- Upright plate on the nose of a small robot that holds two sensors; 12 a year.
- Datum: top of the base, at the robot's centre line; y to the left, in mm. The plate stands on the base, under a deck at 55.6.
- Two posts behind it, at y -33.25 and 24.25, have M2 threads 7 up. Above 28.6 a second hexagon post stands on the one at y -33.25. It is screwed tight at any angle, so its corners can reach 0.5 into the plate's plane.
- Rangefinder on the front: M2.5 screws at y ±18.5, 44.2 up.
- Heat sensor's PVC holder: a 24.9 spigot at y 0, 15.4 up, bonded in.
- The battery's plug passes through at y 12.7 to 18.3, 28.6 to 34.1 up. Fingers pull it out from the front, and its lead comes round the left edge.

The holder is PVC, so the plate is PVC too, and one solvent cement bonds both. PVC gives off corrosive fumes under a laser, and the back needs a groove of limited depth; both call for milling.

The plate is 4 mm thick, 64.5 mm wide and 54.2 mm high, which leaves 1.4 mm under the deck. Sensor and post holes are plain clearance holes, and the spigot gets a 25 mm bore.

For the battery's plug a notch 12 mm high is open to the left edge. The plug goes in from the front, and its lead stays outside the plate. Its inner corners are rounded to 2 mm. Nearly 3 mm of plate remain between the notch and the rangefinder's hole.

The groove in the back, 5 mm wide and 0.8 mm deep, runs up to the top edge. It clears the upper post's corners at whatever angle that post comes tight.

The model, in FreeCAD:

```python
"""Front plate, lying on its back: x is the brief's y, to the left; y is the height above the base; z runs forward from the plate's back."""

import FreeCAD as App
import Part
from FreeCAD import Vector

CLEAR = {2: 2.4, 2.5: 2.9, 3: 3.4, 4: 4.5}
STACK_X, STACK_Y, POST_PITCH_X, POST_PITCH_Y = -1.5, -4.5, 79.5, 57.5
DECK_W = 64.5
CORNERS = [(i * POST_PITCH_X / 2, j * POST_PITCH_Y / 2) for i, j in ((-1, -1), (-1, 1), (1, -1), (1, 1))]
POSTS = [(STACK_X + x, STACK_Y + y) for x, y in CORNERS]
PLATE_T, PLATE_H, PLATE_SCREW_Z = 4, 54.2, 7
NOTCH_Y, NOTCH_Z, NOTCH_H, NOTCH_R = 11, 27.8, 12, 2
GROOVE_W, GROOVE_DEEP, GROOVE_Z = 5, 0.8, 28  # in the back, for the corners of the upper post, which comes tight at any angle
LENS_Z = 15.4
CONE_SPIGOT_D = 25
RANGER_Z = 44.2
RANGER_PITCH = 37


def row(count, pitch):
    return [((k - (count - 1) / 2) * pitch, 0) for k in range(count)]


PLATE_SCREWS = [(y, PLATE_SCREW_Z) for _, y in POSTS[2:]]
RANGER_SCREWS = [(x, RANGER_Z) for x, _ in row(2, RANGER_PITCH)]

plate = Part.makeBox(DECK_W, PLATE_H, PLATE_T, Vector(STACK_Y - DECK_W / 2, 0, 0))

# the way for the battery's plug
notch = Part.makeBox(DECK_W, NOTCH_H, PLATE_T, Vector(NOTCH_Y, NOTCH_Z, 0))
notch = notch.makeFillet(NOTCH_R, [e for e in notch.Edges if abs(e.BoundBox.ZLength - PLATE_T) < 0.01])
plate = plate.cut(notch)

for d, places in ((CONE_SPIGOT_D, [(0, LENS_Z)]), (CLEAR[2], PLATE_SCREWS), (CLEAR[2.5], RANGER_SCREWS)):
    for x, y in places:
        plate = plate.cut(Part.makeCylinder(d / 2, PLATE_T, Vector(x, y, 0)))

groove_x, groove_r = POSTS[2][1], GROOVE_W / 2
top_left = Vector(groove_x - groove_r, PLATE_H, 0)
low_left = Vector(groove_x - groove_r, GROOVE_Z, 0)
bottom = Vector(groove_x, GROOVE_Z - groove_r, 0)
low_right = Vector(groove_x + groove_r, GROOVE_Z, 0)
top_right = Vector(groove_x + groove_r, PLATE_H, 0)
profile = Part.Wire([
    Part.LineSegment(top_left, low_left).toShape(),
    Part.Arc(low_left, bottom, low_right).toShape(),
    Part.LineSegment(low_right, top_right).toShape(),
    Part.LineSegment(top_right, top_left).toShape(),
])
plate = plate.cut(Part.Face(profile).extrude(Vector(0, 0, GROOVE_DEEP)))

result = plate.removeSplitter()
Part.show(result)
```
